At the end of each drone arm this part joins a 40 mm tube, which ends 24 mm short of the rotor's vertical axis, to a motor base 23 mm above the tube's axis with four M4 threads on a 42 mm circle; it passes on 205 N of thrust and 8 N m of torque, and keeps a 28 mm bearing up in the base while a 12 mm shaft with an 18 mm circlip reaches 4 mm below. Under the motor it also carries a controller of 38 (along the arm) x 64 x 28 mm, which sheds 27 W partly through its flat base, has two M3 threads 36 mm apart across the arm, and gets its leads through the tube. A cover with its floor 24.5 mm below the tube's axis surrounds it and has a 47 to 52 mm wide notch, 50 mm behind the rotor's axis, to be closed; on one arm in four, a radar's two 2 mm leads also come through the tube, and leave by a 6 mm drain in the cover's floor, 16.5 mm behind the rotor's axis; 4,000 a year.

Collar, deck and shelf in one piece give heat and thrust a path without joints. At 4,000 a year that is a die casting in A380, painted outside its fits.

A split collar, bored 40.1 mm over 54 mm, is drawn shut by two M3 screws 24 mm from its axis; a rivet hole underneath fixes its angle. The motor stands on a deck about 5 mm thick. With the wall 20 mm behind the axis, thrust bends it with 4.1 N m: 21 MPa in a plain 47 x 5 mm section. Gussets under both edges stiffen it further and run into the wall with a 9 mm radius.

A 24 mm eye clears the circlip but holds the bearing. The controller's shelf is 5 mm thick and milled flat for thermal contact. Four 7.5 mm holes through it let a key reach the motor's screws. A 47 mm flange closes the notch to within about 3 mm a side.

The model, in CadQuery:

```python
"""Motor mount."""

import math
import cadquery as cq

TUBE_D = 40
SOCKET_D = TUBE_D + 0.1  # the play of the open clamp
MOUNT_BACK, MOUNT_NECK, MOUNT_SEAT, MOUNT_WALL, MOUNT_NOSE = -78, -52, -24, -20, 24
MOUNT_W, MOUNT_TOP, MOUNT_DECK, MOUNT_PINCH, MOUNT_EAR, MOUNT_SLIT = 47, 23, 5, (-72, -60), (24, 10), 1.5  # M3 pinch screws, close beside the tube, to 0.9 N m
MOUNT_COLLAR, MOUNT_FLANGE, MOUNT_RIB = 45.5, 3, (18, 2.5)  # the flange shuts the cover's notch; the ribs' place and thickness
MOUNT_GUSSET, MOUNT_FILLET = (19, 10.5), (1.2, 9)  # a gusset under each edge of the deck (its inner face, its lower edge at the wall); the radii at the roots of deck and gusset
MOUNT_RIVET = -66  # a rivet through the collar's underside and the tube keeps the rotor's axis upright
MOTOR_PCD = 42
ESC_X = 5
ESC_SCREW = 18
MOUNT_SHELF = 5  # the controller is bedded on it in thermal paste; its 27 W leave by fins (0.5 W/K) and by mount and arm tube (0.4 W/K), so it stays under 80 C on a 35 C day
DIE_DRAFT, STOCK = 2, 0.3  # of die-cast walls; what a casting has to spare where it is machined


def sin(degrees):
    return math.sin(math.radians(degrees))


def cos(degrees):
    return math.cos(math.radians(degrees))


def tan(degrees):
    return math.tan(math.radians(degrees))


def bores(points, d, z, depth):
    """Holes that go in along -z from the height z."""
    return cq.Workplane("XY", origin=(0, 0, z)).pushPoints(points).circle(d / 2).extrude(-depth)


def parted(sketch, half, angle):
    """A prism on both sides of the sketch, where its mould parts, with draft both ways."""
    return cq.Workplane("XY").placeSketch(sketch).extrude(half, taper=angle).mirror("XY", union=True)


def cored(place, direction, d, depth, angle):
    """The hole that a mould's pin leaves; it narrows by the draft."""
    return cq.Workplane(obj=cq.Solid.makeCone(d / 2, d / 2 - depth * tan(angle), depth, cq.Vector(*place), cq.Vector(*direction)))


def oblong(x, y, radius=0, corners=None):
    """A rectangle between these limits, as a sketch, with all or some corners rounded if asked."""
    sketch = cq.Sketch().push([((x[0] + x[1]) / 2, (y[0] + y[1]) / 2)]).rect(x[1] - x[0], y[1] - y[0]).reset()
    return sketch.vertices(corners).fillet(radius).reset() if radius else sketch


def circle_of(count, radius, first=0):
    return [(radius * cos(first + 360 * k / count), radius * sin(first + 360 * k / count)) for k in range(count)]


RIVET_HOLE = 4.1
MOTOR_SCREWS = circle_of(4, MOTOR_PCD / 2, 45)
MOUNT_BORE = 32
MOUNT_EYE = 23
SHELF_TOP, SHELF_SCREWS, SHELF_SINK = MOUNT_SHELF - MOUNT_TOP, [(ESC_X, y) for y in (-ESC_SCREW, ESC_SCREW)], (6.5, 1)
KEY_WAY, DRAIN_X, DRAIN_D = 7.5, -16.5, 6  # the motor's screws and their key pass through the shelf; the radar's leads pass through it and the cover's drain
DECK_LOW = MOUNT_TOP - MOUNT_DECK


def mount_room():
    """The room between deck and shelf, in two parts."""
    long, lean = MOUNT_NOSE - MOUNT_WALL, 0.8
    high, taper = DECK_LOW - STOCK, long * tan(lean)
    (inner, root), (deck_r, gusset_r) = MOUNT_GUSSET, MOUNT_FILLET
    between_gussets = (
        cq.Workplane(cq.Plane(origin=(MOUNT_NOSE, 0, 0), xDir=(0, -1, 0), normal=(-1, 0, 0)))
        .placeSketch(oblong((-inner - taper, inner + taper), (0, high), deck_r + 1))
        .extrude(long, taper=lean)
        .faces("<X").edges().fillet(deck_r)
    )
    under_gussets = (
        cq.Workplane("XZ", origin=(0, MOUNT_W / 2 + 4, 0))
        .polyline([(MOUNT_WALL, SHELF_TOP), (MOUNT_NOSE, SHELF_TOP), (MOUNT_NOSE, high), (MOUNT_WALL, root)])
        .close()
        .extrude(MOUNT_W + 8)
        .edges("|Y").edges("<X").edges(">Z").fillet(gusset_r)
    )
    return between_gussets, under_gussets


def motor_mount_casting():
    half, (ear_y, ear_z), (rib_y, rib), lean = MOUNT_W / 2, MOUNT_EAR, MOUNT_RIB, DIE_DRAFT - 0.5
    spread = MOUNT_TOP * tan(lean)
    plan = oblong((MOUNT_SEAT - spread, MOUNT_NOSE), (-half, half), 8, ">X")
    mount = cq.Workplane("YZ", origin=(MOUNT_BACK, 0, 0)).circle(MOUNT_COLLAR / 2).extrude(MOUNT_WALL - MOUNT_BACK)
    mount = mount.union(parted(oblong((MOUNT_BACK + 0.5, MOUNT_PINCH[1] + 5.5), (15, ear_y + 4), 3), ear_z, DIE_DRAFT))
    mount = mount.union(parted(oblong((MOUNT_NECK, MOUNT_NECK + MOUNT_FLANGE + 2 * spread), (-half, half), 1.5), MOUNT_TOP, lean))
    for y in (-rib_y, rib_y):
        mount = mount.union(parted(oblong((MOUNT_NECK + 2, MOUNT_SEAT + 2), (y - rib / 2 - spread, y + rib / 2 + spread)), MOUNT_TOP - 1, lean))
    mount = mount.union(parted(plan, MOUNT_TOP, lean))  # the motor's deck and the controller's shelf
    for room in mount_room():
        mount = mount.cut(room)
    mount = mount.cut(cored((MOUNT_SEAT, 0, 0), (1, 0, 0), MOUNT_BORE, MOUNT_WALL - MOUNT_SEAT, 5))  # the way for the leads
    mount = mount.cut(cored((0, 0, MOUNT_TOP), (0, 0, -1), MOUNT_EYE + 1, MOUNT_DECK + 2, 4))
    for side in (1, -1):  # the ear is cored between its screws
        place = cq.Plane(origin=(sum(MOUNT_PINCH) / 2, ear_y + 4.5, side * ear_z), xDir=(1, 0, 0), normal=(0, 0, -side))
        mount = mount.cut(cq.Workplane(place).slot2D(12, 3.6, 90).extrude(ear_z - 2.5, taper=3))
    return mount


ear_y, ear_z = MOUNT_EAR
pinch_screws = [(x, ear_y) for x in MOUNT_PINCH]
socket = cq.Workplane("YZ", origin=(MOUNT_BACK, 0, 0)).circle(SOCKET_D / 2).extrude(MOUNT_SEAT - MOUNT_BACK)
slit = (
    cq.Workplane("XY", origin=(MOUNT_BACK, 0, 0))
    .box(MOUNT_WALL - MOUNT_BACK, MOUNT_W, MOUNT_SLIT, centered=(False, False, True))
)

mount = (
    motor_mount_casting()
    .cut(socket)
    .cut(bores([(MOUNT_RIVET, 0)], RIVET_HOLE, 10 - MOUNT_COLLAR / 2, 10))
    .cut(slit)
    .cut(bores(pinch_screws, 3.4, ear_z, ear_z))
    .cut(bores(pinch_screws, 3, 0, ear_z))
    .cut(bores(MOTOR_SCREWS, 4.5, MOUNT_TOP, MOUNT_DECK))
    .cut(bores([(DRAIN_X, 0)], DRAIN_D, SHELF_TOP, MOUNT_SHELF))
    .cut(bores(MOTOR_SCREWS, KEY_WAY, DECK_LOW, DECK_LOW + MOUNT_TOP))  # the ways end in the screws' seats
    .cut(bores(SHELF_SCREWS, 3.4, SHELF_TOP, MOUNT_SHELF))
    .cut(bores(SHELF_SCREWS, SHELF_SINK[0], SHELF_SINK[1] - MOUNT_TOP, SHELF_SINK[1]))
)

result = mount
```
